Design the outer half of a robot's left thigh; the inner half exists. They meet on the leg's middle plane. Datum is the hip axis: x forward, z up, y outward.

- Inner half: M3 screws come through at x 51.3, z -85, -150, -215, -275, -335; x -17.3, z -200, -265, -330; and x -35, z -62. It has M3 threads at radius 55.3, at 35, 100 and 165°.
- Knee: a 16 mm pin at z -400 ends at y 30, with an M6 thread. Shin and washer need 20.1 mm from the middle plane.
- Stops: the shin must land at -16 and 118 degrees. From the knee, its rear edge is x -17, its top edge (-17, 8) to (31, 52.5).
- Hip: a crank sweeps 50 mm radius; its 34 mm bush lies at y 12.5 to 22.5.

Pin and bush push toward each other with 5.5 kN, at worst about 13.

Between bush and pin the shell is a strut, so it is a shallow tray: a flank with a rim, milled from a 7075 block and anodised.

The flank is 2.4 mm thick and the rim 3.5 mm. At mid-thigh that makes 74 x 2.4 + 2 x 3.5 x 20.1 = 318 mm², or about 41 MPa at 13 kN. The load runs 17 mm behind the middle of this section, which adds about 32 MPa at the rear rim. The rim swells inward round the M3 threads down its front and back. At the top the room is 50.5 mm in radius, just clear of the crank.

The thigh is 22.5 mm deep from the middle plane but flares to 34 mm at the knee. There the pin gets a seat 9.9 mm long outside the shin's room, which bears 82 MPa at worst. A pocket inside the flare takes out weight.

Over the knee, the room ends in two sloped faces. The shin's edges land flat on them at the two stop angles, so neither rod nor cable ever acts as the stop.

CAD program (CadQuery, mm):

```python
"""Left outer thigh."""

import math
import cadquery as cq

PITCH = {2: 0.4, 2.5: 0.45, 3: 0.5, 4: 0.7, 5: 0.8, 6: 1, 8: 1.25}
CLEARANCE = {2: 2.4, 2.5: 2.9, 2.9: 3.4, 3: 3.4, 4: 4.5, 5: 5.5, 6: 6.6, 8: 9}
COUNTERBORE = {2: 4.4, 2.5: 5.2, 2.9: 6.5, 3: 6.5, 4: 8.2, 5: 10.2, 6: 11.5}
DRILL_POINT = 0.3
THIGH = 400
THIGH_HEAD, THIGH_FRONT, THIGH_BACK, THIGH_WALL = 58, 54, -20, 3.5
THIGH_HALF, KNEE_HALF, THIGH_ROOM = 22.5, 34, 20.1
THIGH_FRONT_BOSSES, THIGH_BACK_BOSSES = (-85, -150, -215, -275, -335), (-200, -265, -330)
SEAM_EDGE = 2.7
PIVOT, PIVOT_HALF, PIVOT_SCREW, STOPS = 16, 30, 6, (-16, 118)
CRANK_BUSH = (30, 34, 10)
CALF, SHIN_SHOULDER = ((-17, -68), (-17, 8)), ((-17, 8), (31, 52.5))


def polar(r, angle, about=(0, 0)):
    return (about[0] + r * math.cos(math.radians(angle)), about[1] + r * math.sin(math.radians(angle)))


def figure(plane, *corners, over=None):
    """A closed outline through corners (u, v), or (u, v, radius) where it is rounded.

    With `over`, an arc through that point closes it, from the last corner to the first.
    """
    runs = []
    for k, corner in enumerate(corners):
        here = cq.Vector(*corner[:2])
        if len(corner) == 2:
            runs.append([here])
            continue
        back, on = ((cq.Vector(*corners[n % len(corners)][:2]) - here).normalized() for n in (k - 1, k + 1))
        half, r = math.acos(back.dot(on)) / 2, corner[2]
        leg = r / math.tan(half)
        runs.append([here + back * leg, here + (back + on).normalized() * (r / math.sin(half) - r), here + on * leg])
    last = runs[0][-1]
    outline = plane.moveTo(last.x, last.y)
    for run in runs[1:] + runs[:1]:
        if over and run is runs[0]:
            outline = outline.threePointArc(over, run[0])
        elif (run[0] - last).Length > 1e-6:
            outline = outline.lineTo(run[0].x, run[0].y)
        if len(run) == 3:
            outline = outline.threePointArc(run[1], run[2])
        last = run[-1]
    return outline.close()


def discs(d, start, end, *centres):
    """Round bars along y, from start to end, at centres (x, z)."""
    return cq.Workplane("XZ", origin=(0, start, 0)).pushPoints(centres or [(0, 0)]).circle(d / 2).extrude(start - end)


def bosses(x, inward, levels):
    """Corners that lead a pocket's wall round the screw bosses at these levels."""
    way = 1 if levels[-1] > levels[0] else -1
    return [c for z in levels for c in ((x, z - 11 * way, 6), (x + inward, z, 6), (x, z + 11 * way, 6))]


def stop_wedge(rear, front, x0, x1):
    """Corners of the stop over a pivot, from x0 to x1: the next link's rear and front edges land on it at the ends of the travel."""
    lines = []
    for edge, angle in zip((front, rear), STOPS):
        c, s = math.cos(math.radians(-angle)), math.sin(math.radians(-angle))
        (ax, az), (bx, bz) = ((x * c - z * s, x * s + z * c) for x, z in edge)
        slope = (bz - az) / (bx - ax)
        lines.append((slope, az - slope * ax))
    tip = (lines[1][1] - lines[0][1]) / (lines[0][0] - lines[1][0])
    return [(x, max(slope * x + z for slope, z in lines) - THIGH) for x in (x0, tip, x1)]


def thigh_shell():
    """The left half of the thigh's shell, from the seam at y = 0 outwards."""
    front, back, wall = THIGH_FRONT, THIGH_BACK, THIGH_WALL
    side_view = figure(
        cq.Workplane("XZ"),
        polar(THIGH_HEAD, -4), (front, -59.2, 200), (front, -THIGH - 8, 14), (back, -THIGH - 26, 19),
        (back, -118.4, 260), polar(THIGH_HEAD, 199.3),
        over=(0, THIGH_HEAD),
    )
    front_view = figure(
        cq.Workplane("YZ", origin=(-70, 0, 0)),
        (0, 70), (THIGH_HALF, 70), (THIGH_HALF, -268, 90), (KNEE_HALF, -335, 90), (KNEE_HALF, -440), (0, -440),
    )
    thigh = side_view.extrude(-KNEE_HALF).intersect(front_view.extrude(140))

    # The edges between the rim and the flank
    thigh = thigh.edges("not |X").filter(lambda e: e.Center().y > THIGH_HALF - 1).fillet(4)

    room = figure(
        cq.Workplane("XZ"),
        (front - wall, 0), *bosses(front - wall, -5, THIGH_FRONT_BOSSES),
        (front - wall, 4 - THIGH), (70, 4 - THIGH), (70, -450), (-40, -450),
        *stop_wedge(CALF, SHIN_SHOULDER, -40, 2), (back + wall, 50 - THIGH, 6),
        *bosses(back + wall, 5, THIGH_BACK_BOSSES[::-1]), (back + wall, -96, 100), polar(front - wall, 202),
        over=(0, front - wall),
    )
    panel = figure(
        cq.Workplane("XZ"),
        (5, 18 - THIGH, 8.2), (46, 18 - THIGH, 8.2), (46, -336, 8.2), (5, -336, 8.2),
    )
    return (
        thigh.cut(room.extrude(-THIGH_ROOM))
        .cut(panel.extrude(3.5 - KNEE_HALF))
        .cut(discs(PIVOT, 0, PIVOT_HALF, (0, -THIGH)))
        .cut(discs(CLEARANCE[PIVOT_SCREW], PIVOT_HALF - 0.5, KNEE_HALF, (0, -THIGH)))
    )


def make_outer_thigh():
    half = thigh_shell()
    half = half.union(discs(CRANK_BUSH[1] + 8, THIGH_HALF - CRANK_BUSH[2], THIGH_ROOM))
    half = half.cut(discs(CRANK_BUSH[1], 0, THIGH_HALF))

    # The threads of the seam's M3 x 12 screws, with the tap drill's run-out
    d, length, grip = 3, 12, 5
    places = [(THIGH_FRONT - SEAM_EDGE, z) for z in THIGH_FRONT_BOSSES]
    places += [(THIGH_BACK + SEAM_EDGE, z) for z in THIGH_BACK_BOSSES] + [(-35, -62)]
    thread = length - grip + 1.5 * PITCH[d]
    half = half.cut(discs(d, 0, thread, *places))
    half = half.cut(discs(d - PITCH[d], 0, thread + 2 * PITCH[d], *places))

    # Drilled dimples in the front
    for z in THIGH_FRONT_BOSSES:
        dimple = (
            cq.Workplane("XY", origin=(THIGH_FRONT, 14, z))
            .polyline([(0, 0), (0, 2), (-1, 2), (-1 - 4 * DRILL_POINT, 0)])
            .close()
            .revolve(360, (0, 0, 0), (1, 0, 0))
        )
        half = half.cut(dimple)

    # Counterbored holes for the head's screws
    head_screws = [polar(THIGH_HEAD - SEAM_EDGE, a) for a in (35, 100, 165)]
    half = half.cut(discs(CLEARANCE[d], 0, grip, *head_screws))
    return half.cut(discs(COUNTERBORE[d], grip, grip + 30, *head_screws))


result = make_outer_thigh()
```
